When a robot's battery door shuts, something on the door must hold the battery against its socket. Design that piece. One is needed in each of 100 robots a year.

Datum: the battery's upright front face, on its centreline, 28 mm above its base.
- The door is 2 mm steel, hinged at its foot. Shut, it leans outward by 10 degrees; its inner face is 22.7 mm from the battery at the datum's height.
- A foam pad, 100 x 24 x 6 mm, is stuck to the piece and squeezed to 4 mm against the battery.
- The battery's face is plain from 24 mm below the datum to 23 mm above it. Higher up are its grip and the door's latch.
- Load: 10 kg of battery in a sideways skid at 0.8 g, or about 80 N.

The piece bridges a tapering gap between an upright battery and a leaning door. Filling the gap with foam alone would need about 23 mm of it, which would let the battery move off its contacts. A steel channel with a thin pad is stiff.

I cut it from 2 mm DC01 steel, the same metal as the door, so it can be welded on by its legs and coated with the door. The web is 100 mm long for the pad and 32 mm high. Its bends have a 4 mm outside radius, which leaves exactly 24 mm flat for the pad.

The upper leg is 21 mm deep and the lower one 16 mm. That difference takes up the door's 10 degrees and sets the web upright, so the pad presses evenly. The 80 N runs along both legs into the door. Centred on the datum, the web stays below grip and latch.

The part in build123d (millimetres):

```python
"""Battery stop. A channel, welded to the door by its legs. The origin is in the middle of the face that carries the pad."""

import math
from build123d import *

def cos(degrees):
    return math.cos(math.radians(degrees))


def tan(degrees):
    return math.tan(math.radians(degrees))


SHEET_T = 2
DOOR_Y, DOOR_Z, DOOR_LEAN = 233, 75, 10  # the foot of the door's face; the door leans outward
BATTERY = (179, 410, 94)
BATTERY_BACK = 192
PAD, PAD_SQUEEZED, PAD_Z, BUTT_H = (100, 24, 6), 4, 130, 32  # a thin pad on a steel stop holds the battery in


def folded(plane, middle, thickness, inside=SHEET_T):
    """The section of a bent sheet along its middle line, with this inside radius."""
    with BuildSketch(plane) as section:
        with BuildLine():
            FilletPolyline(*middle, radius=inside + thickness / 2)
        trace(line_width=thickness)
    return section.sketch.clean()


BUTT_Y = BATTERY_BACK - BATTERY[1] - PAD_SQUEEZED

def leg(z):
    return -DOOR_Y - (PAD_Z + z - SHEET_T / 2 - DOOR_Z) * tan(DOOR_LEAN) + SHEET_T / cos(DOOR_LEAN) - BUTT_Y, z

half = (BUTT_H - SHEET_T) / 2
with BuildPart() as stop:
    extrude(folded(Plane.YZ, [leg(-half), (-SHEET_T / 2, -half), (-SHEET_T / 2, half), leg(half)], SHEET_T), PAD[0] / 2, both=True)

result = stop.part
```
